This part closes the rear of a 12 V motor can, and holds the rear bearing and brush gear. Datum: the can's rear rim and axis.

- Can: 20.4 mm over arcs, 15.4 mm over flats, 0.6 mm wall. One flat has a notch 2.2 wide and 2 deep. On each arc a rim tab, 4 wide and 1.8 long, will be pressed in by 0.7 mm.
- Bearing: 5.06 mm diameter, 2.9 to 4.9 mm behind the rim.
- Two live terminals, 0.5 thick and 2.8 wide, stand 4 mm apart, 5.5 mm from the axis toward the unnotched flat. Shoulders 3.1 mm behind the rim; 2.2 mm tangs pass out rearward and are staked.
- Magnets end 5 mm ahead of the rim, on the arcs, and must not slide back.
- The sprung brushes must be held apart from outside during closing. Their leaves lie 4 mm either side of the axis, toward the arcs, and the leaves' tails end 4.4 mm from the axis toward the notched flat.
- The shaft, 1.96 mm in diameter, ends 6.5 mm behind the rim. Its end must be reachable from behind.
- 60 °C; bearing load below 1 N; 500,000 a year.

The cap must insulate two live terminals, grip a bearing and take staked metal, so it is moulded in PA6, which is tough and insulating. It parts at the shoulder that meets the rim.

A spigot 2.4 mm long enters the can with 0.05 mm of play a side, and a key fills the notch. Grooves 4.2 mm wide on the arcs have rising floors that back the pressed tabs. Two posts reach to 0.3 mm behind the magnets.

The bearing's seat is 4.97 mm, 0.09 mm tight because nylon creeps. A 2.8 mm hole behind it gives access to the shaft. The floor is 1.7 mm thick, with slots 0.05 mm tight on the tangs. A 1 mm rib stands in the 1.2 mm gap between the terminals. Two further slots, 2.6 × 1 mm, admit the pins that hold the brushes apart.

The part in build123d (millimetres):

```python
"""Brush cap. Z = 0 is the shoulder that meets the can's rim; +Z points into the can.

Names that end in _AT are stations along the axis from the can's front face, 20.5 ahead of the rim.
"""

from build123d import *

PRESS = 0.03  # interference of metal fits
PRESS_PLASTIC = 0.05
PRESS_FIRM = 0.09  # nylon seats that must stay tight after creep
DRAFT = 0.6
LEAD_IN = 0.3
EDGE_BREAK = 0.15
CAN_D, CAN_FLATS, CAN_LENGTH = 20.4, 15.4, 20.5
CAN_CORNER_R = 1.5
CAN_WALL = 0.6
BOSS_D = 6.2
KEY_WIDTH, KEY_LENGTH = 2.2, 2
DIMPLE_AT = -3.5
STAKE_WIDTH, STAKE_LENGTH, STAKE_SINK = 4, 1.8, 0.7
MAGNET_LENGTH = 12
CAP_LENGTH, CAP_EDGE_R, CAP_REAR_D, CAP_REAR_FLATS, CAP_REAR_CORNER_R = 4.8, 1.4, 18, 15.2, 4
CAP_WALL, CAP_FLOOR, CAP_ROOM_D = 1.6, 1.7, 16
CAP_SPIGOT, CAP_PLAY = 2.4, 0.05
CAP_BOSS_D, CAP_BOSS_HEIGHT, CAP_HOLE_D = 7.6, 1.2, 2.8
CAP_RIB_WIDTH, CAP_RIB_REACH, CAP_RIB_HEIGHT = 1, 1.2, 3  # keeps the terminals apart
POST_WIDTH, POST_THICKNESS, POST_SPACING, POST_PLAY = 3, 1, 17.2, 0.3  # rear stops of the magnets
SPREADER_WIDTH, SPREADER_LENGTH, SPREADER_X, SPREADER_PITCH = 1, 2.6, -3.8, 6.8  # slots for the pins that part the brushes
GROOVE_WIDTH = STAKE_WIDTH + 0.2
CAP_AT = -CAN_LENGTH
FLOOR_AT = CAP_AT - CAP_LENGTH + CAP_FLOOR
BUSH_D = BOSS_D - 2 * CAN_WALL + 2 * PRESS
BUSH_LENGTH = 2
BUSH_SEAT_D = BUSH_D - PRESS_FIRM
REAR_BUSH_AT = -25.4
PUNCH_R = 0.25
TERMINAL_THICKNESS = 0.5
TERMINAL_X = 5.5
TERMINAL_PITCH = 4
TANG_WIDTH = 2.2
UP = (Align.CENTER, Align.CENTER, Align.MIN)
DOWN = (Align.CENTER, Align.CENTER, Align.MAX)
OUTWARD = (Align.MIN, Align.CENTER)


def rims(part, diameter, z):
    """The edges of that diameter about the axis at height z."""
    round_edges = part.edges().filter_by(GeomType.CIRCLE)
    return [e for e in round_edges if abs(2 * e.radius - diameter) < 0.01 and (e.arc_center - Vector(0, 0, z)).length < 0.01]


def flat_sided(diameter, flats, corner_r):
    with BuildSketch() as section:
        Circle(diameter / 2)
        Rectangle(flats, 2 * diameter, mode=Mode.INTERSECT)
        fillet(section.vertices(), corner_r)
    return section.sketch


def frame_section(inset=0.0):
    """The outline of the motor, inset from the can's skin."""
    return flat_sided(CAN_D - 2 * inset, CAN_FLATS - 2 * inset, CAN_CORNER_R - inset)


def stake_groove():
    """The groove along one arc of the cap; its floor rises under the can's stake."""
    seat, rear = CAN_D / 2 - CAN_WALL, -CAP_LENGTH - CAP_BOSS_HEIGHT
    with BuildPart() as groove:
        with BuildSketch(Plane.XZ):
            Polygon((seat - STAKE_SINK, rear), (CAN_D, rear), (CAN_D, STAKE_LENGTH), (seat, STAKE_LENGTH), (seat - STAKE_SINK, 0), align=None)
        revolve(axis=Axis.Z, revolution_arc=180)
        Box(GROOVE_WIDTH, CAN_D + 2 * CAP_WALL, CAN_LENGTH, mode=Mode.INTERSECT)
    return groove.part


floor = FLOOR_AT - CAP_AT
with BuildPart() as cap:
    loft([frame_section(), Pos(0, 0, -CAP_LENGTH) * flat_sided(CAP_REAR_D, CAP_REAR_FLATS, CAP_REAR_CORNER_R)])
    fillet(cap.edges().group_by(Axis.Z)[0], CAP_EDGE_R)
    extrude(frame_section(CAN_WALL + CAP_PLAY), amount=CAP_SPIGOT)
    chamfer(cap.edges().group_by(Axis.Z)[-1], LEAD_IN)
    # key in the can's notch
    with BuildSketch(Plane.YZ.offset(-CAN_FLATS / 2)) as key:
        Rectangle(KEY_WIDTH - 2 * CAP_PLAY, KEY_LENGTH - EDGE_BREAK, align=(Align.CENTER, Align.MIN))
        fillet(key.vertices().group_by(Axis.Y)[-1], PUNCH_R)
    extrude(amount=CAP_WALL)
    with PolarLocations(0, 2):
        add(stake_groove(), mode=Mode.SUBTRACT)
    # brush room
    with BuildSketch(Plane.XY.offset(CAP_SPIGOT)):
        add(flat_sided(CAP_ROOM_D, CAN_FLATS - 2 * CAP_WALL, CAN_CORNER_R))
    extrude(amount=floor - CAP_SPIGOT, taper=DRAFT, mode=Mode.SUBTRACT)
    with Locations((CAN_FLATS / 2 - CAP_WALL, 0, floor)):
        Box(CAP_RIB_REACH, CAP_RIB_WIDTH, CAP_RIB_HEIGHT, align=(Align.MAX, Align.CENTER, Align.MIN))
    # a post behind each magnet
    with Locations((0, 0, CAP_SPIGOT)), GridLocations(0, POST_SPACING, 1, 2):
        Box(POST_WIDTH, POST_THICKNESS, DIMPLE_AT - MAGNET_LENGTH - POST_PLAY - CAP_AT - CAP_SPIGOT, align=UP)
    # bearing boss
    with Locations((0, 0, -CAP_LENGTH)):
        Cylinder(CAP_BOSS_D / 2, CAP_BOSS_HEIGHT, align=DOWN)
    fillet(cap.edges().group_by(Axis.Z)[0], LEAD_IN)
    with Locations((0, 0, REAR_BUSH_AT - CAP_AT)):
        Cylinder(BUSH_SEAT_D / 2, BUSH_LENGTH, align=UP, mode=Mode.SUBTRACT)
    chamfer(rims(cap, BUSH_SEAT_D, floor), LEAD_IN)
    Hole(CAP_HOLE_D / 2)
    # slots for the terminals, and for two pins that hold the leaves' tails apart while the cap goes on
    with BuildSketch(Plane.XY.offset(floor)):
        with Locations((TERMINAL_X, 0)), GridLocations(0, TERMINAL_PITCH, 1, 2):
            Rectangle(TERMINAL_THICKNESS, TANG_WIDTH - PRESS_PLASTIC, align=OUTWARD)
        with Locations((SPREADER_X, 0)), GridLocations(0, SPREADER_PITCH, 1, 2):
            SlotOverall(SPREADER_LENGTH, SPREADER_WIDTH, rotation=90)
    extrude(amount=-CAP_FLOOR, mode=Mode.SUBTRACT)

result = cap.part
```
